Four-finger trigger for a spray gun, 20,000 a year. Datum: pivot axis, x back, z up, mm.

- Pivot: 4.9 pin through an 18 wide body, a 0.2 shim each side.
- Push pins: two, 2.5 across, 10.5 either side of centre at z −10, front ends at x −1.3. Leave 0.4 play, then push them back 2.2 against 290 N together, with at most 50 N at z −85.
- Lock: 6 mm shaft across at x −14.7, z −25.4. Seen from the left, angles up from the rear, its lever's dog (radius 4.3) sweeps 198° to 335° through your left side. The lever's 2 mm ball, 0.45 proud, needs catches 5.6 from the shaft's axis at 40° and −65°.
- Locked, a 150 N pull at z −90 puts 560 N on the shaft.
- Rest: top front edge against a strap at x −29.4, z −28.5. Room ends at x −60 and z −165.
- Full pull: rear edges against the body's handle socket, at about x 0.6, z −44.

It gets splashed with paint.

One 1.5 mm sheet of S355 does it: blanked, pressed to a channel and nickel plated. The holes are pierced after forming, so both cheeks line up.

The channel is 21.6 mm wide outside and 18.6 mm inside, which leaves 0.1 mm a side beyond the shims. The cheeks then stand in front of the push pins, and their rear edges push directly, with no extra piece. The edge stands 1.7 mm in front of the pivot, which gives the 0.4 mm of play.

It meets the pins at their lower rim, 11.25 mm below the pivot, so 290 N becomes 38 N at the fingers. A turn of 13.3° gives the 2.2 mm, and there the cheeks stop on the socket.

Lower down, the channel narrows to 15 mm for the fingers. The corners are 3 mm inside, two thicknesses, so that the sheet doesn't crack. The left cheek has a window for the dog, whose ends stop the lock, and two 90° dimples for the ball.

The model, in FreeCAD:

```python
"""Trigger. x runs back and z up, but the pivot axis is at x 23, z 10, not at the origin. The left cheek is at -y."""

from math import cos, radians, sin, sqrt, tan
import FreeCAD as App
import Part
from FreeCAD import Vector

PIVOT = (23, 10)
PIVOT_HOLE = 5
TRIGGER_T = 1.5
TRIGGER_W = 21.6
GRIP_W = 15
TRIGGER_R = 4.5
PUSH_X = 21.3
SPINE = [(-2, 20), (-7.6, -29, 14), (0.8, -46, 26), (-3, -78, 110), (-12, -108, 150), (-19.5, -128, 14), (-36, -140)]
FLARE = [(TRIGGER_W / 2, 30), (TRIGGER_W / 2, -27, 30), (GRIP_W / 2, -47, 30), (GRIP_W / 2, -150)]
CHEEK = [(-12, -18.9), (2.2, -17.9, 4), (7.3, 11.5, 5), (27.5, 15.5, 4.6), (27.9, 5, 4), (PUSH_X, 5, 1), (PUSH_X, -4, 1), (15.5, -5.3, 2), (14, -22, 30),
         (12.3, -58, 120), (1.9, -92, 200), (-12.5, -124.5, 40), (-21, -134, 6), (-25.5, -134.6), (-27.5, -131), (-30, -100)]
LOCK = (8.3, -15.4)
LOCK_HOLE = 6.1
LOCK_TURN = 105
DOG_R = 4.3
DOG_FROM = 303
DOG_ANGLE = 32
DETENT_D, DETENT_R, DETENT_AT, DETENT_LIFT = 2, 5.6, 40, 0.45  # a ball under the lever drops into a dimple at each end
DIMPLE_DEPTH = DETENT_LIFT + DETENT_D / 2 * (sqrt(2) - 1)

X = Vector(1, 0, 0)
Y = Vector(0, 1, 0)
Z = Vector(0, 0, 1)


def polar(radius, angle):
    return Vector(radius * cos(radians(angle)), 0, radius * sin(radians(angle)))


DIMPLES = [polar(DETENT_R, angle) for angle in (DETENT_AT, DETENT_AT - LOCK_TURN)]


def outline(rows, across):
    """A flat face from corners (u, v) or (u, v, radius), with u along across and v up."""
    corners = [across * row[0] + Z * row[1] for row in rows]
    edges = []
    first = last = None
    for i, (u, v, *radius) in enumerate(rows):
        corner = corners[i]
        start = end = corner
        arc = None
        if radius:
            r = radius[0]
            back = (corners[i - 1] - corner).normalize()
            ahead = (corners[(i + 1) % len(corners)] - corner).normalize()
            half = back.getAngle(ahead) / 2
            start = corner + back * (r / tan(half))
            end = corner + ahead * (r / tan(half))
            middle = corner + (back + ahead).normalize() * (r / sin(half) - r)
            arc = Part.Arc(start, middle, end).toShape()
        if last is None:
            first = start
        else:
            edges.append(Part.LineSegment(last, start).toShape())
        if arc:
            edges.append(arc)
        last = end
    edges.append(Part.LineSegment(last, first).toShape())
    return Part.Face(Part.Wire(edges))


def extrude_both(face, way):
    return face.translated(way * -1).extrude(way * 2)


def channel(inset=0):
    """The trigger's outer form, or with an inset its inner one, running on to the rear."""
    side = outline([*SPINE, (45, SPINE[-1][1]), (45, SPINE[0][1])], X)
    front = outline([(-y, *rest) for y, *rest in FLARE] + FLARE[::-1], Y)
    if inset:
        side = side.makeOffset2D(-inset)
        front = front.makeOffset2D(-inset)
    body = extrude_both(side, Y * 20).common(extrude_both(front, X * 50))
    edges = [e for e in body.Edges if e.CenterOfMass.x < 2 and abs(e.CenterOfMass.y) > 1]
    return body.makeFillet(TRIGGER_R - inset, edges)


cheek = Vector(LOCK[0], -TRIGGER_W / 2, LOCK[1])

pivot_hole = Part.makeCylinder(PIVOT_HOLE / 2, 40, Vector(PIVOT[0], -20, PIVOT[1]), Y)
lock_hole = Part.makeCylinder(LOCK_HOLE / 2, 40, Vector(LOCK[0], -20, LOCK[1]), Y)

# the way of the lever's dog, through the near cheek
dog_start = cheek + polar(DOG_R + 0.1, DOG_FROM - LOCK_TURN)
dog_middle = cheek + polar(DOG_R + 0.1, DOG_FROM + (DOG_ANGLE - LOCK_TURN) / 2)
dog_end = cheek + polar(DOG_R + 0.1, DOG_FROM + DOG_ANGLE)
dog_wire = Part.Wire([
    Part.LineSegment(cheek, dog_start).toShape(),
    Part.Arc(dog_start, dog_middle, dog_end).toShape(),
    Part.LineSegment(dog_end, cheek).toShape(),
])
dog_way = extrude_both(Part.Face(dog_wire), Y * (2 * TRIGGER_T))

dimples = [Part.makeCone(DIMPLE_DEPTH, 0, DIMPLE_DEPTH, cheek + at, Y) for at in DIMPLES]

trigger = channel().cut(channel(TRIGGER_T))
trigger = trigger.common(extrude_both(outline(CHEEK, X), Y * 20))
for tool in (pivot_hole, lock_hole, dog_way, *dimples):
    trigger = trigger.cut(tool)

result = trigger
Part.show(result)
```
